If the control fails, this piece must end the swing of a robot's turning base. It stands on the fixed base.

From the turning axis and the floor face: the seat is flat, at z = 190 mm, the floor of a pocket 5 mm deep, 20.6 mm wide along the radius and 76 mm long, with corners of 7 mm radius. The pocket's middle is at radius 127, and midway across its width are two M10 threads 42 mm apart, side by side. The fixed barrel behind it reaches radius 115. A lug on the turret, 20 mm wide, comes round at z = 222 to 246 and reaches radius 128. Rubber buffers 3 mm thick will be glued to both struck faces.

The working range is ±170° from the opposite side. Contact must come after that and before 171°. The drive can push with 464 N m, which must leave no damage. A runaway hits harder; the piece may then be spoiled, but it mustn't break off. Make 400 a year.

The stop has to stay elastic under the drive and yield without snapping in a runaway. That calls for a ductile steel left soft: S355 plate, 20 mm thick, laser-cut to an upturned T, drilled and painted.

The blade is 13 mm wide and stands 56 mm above the seat, level with the lug's top. Half the lug, a buffer and half the blade add up to 10 + 3 + 6.5 = 19.5 mm. At the block's inner edge, radius 117, that is 9.5°, so contact comes at 170.5°.

The drive presses with 464 / 0.12 = 3.9 kN, 32 mm above the foot. The blade's section modulus is 20 × 13² / 6 = 563 mm³, so the stress is 220 MPa, well under yield. A 4 mm radius eases the root.

The foot is 62 × 12 mm with two 11 mm holes, far enough out for the screw heads to clear the root radius.

The model, in FreeCAD:

```python
"""Stop block. x runs along the foot from its middle, y up from the seat (190 mm above the floor face), z from radius 137 in toward the turning axis."""

import FreeCAD as App
import Part
from FreeCAD import Vector

CLEARANCE = {3: 3.4, 4: 4.5, 5: 5.5, 6: 6.6, 8: 9, 10: 11, 12: 14}
STOP_T = 20
STOP_BLADE = 13
STOP_H = 56
STOP_ROOT = 4
STOP_FOOT = 62
STOP_FOOT_H = 12
STOP_SCREW = 10
STOP_HOLES = 42
UP = Vector(0, 0, 1)
FAR = Vector(0, 1, 0)


def upright_edges(shape, x, y):
    """The edges along z at (x, y) and (-x, y)."""
    places = [Vector(s * x, y, STOP_T / 2) for s in (-1, 1)]
    return [e for e in shape.Edges if any(e.CenterOfMass.distanceToPoint(p) < 1e-4 for p in places)]


foot, blade = STOP_FOOT / 2, STOP_BLADE / 2
half = [(foot, 0), (foot, STOP_FOOT_H), (blade, STOP_FOOT_H), (blade, STOP_H)]
corners = [Vector(x, y, 0) for x, y in half] + [Vector(-x, y, 0) for x, y in half[::-1]]
block = Part.Face(Part.makePolygon(corners + corners[:1])).extrude(UP * STOP_T)

block = block.makeFillet(2, upright_edges(block, foot, STOP_FOOT_H) + upright_edges(block, blade, STOP_H))
block = block.makeFillet(STOP_ROOT, upright_edges(block, blade, STOP_FOOT_H))

STOP_BLOCK_HOLES = [Vector(s * STOP_HOLES / 2, STOP_FOOT_H, STOP_T / 2) for s in (-1, 1)]
for place in STOP_BLOCK_HOLES:
    block = block.cut(Part.makeCylinder(CLEARANCE[STOP_SCREW] / 2, STOP_FOOT_H + 1, place, FAR * -1))

result = block
Part.show(result)
```
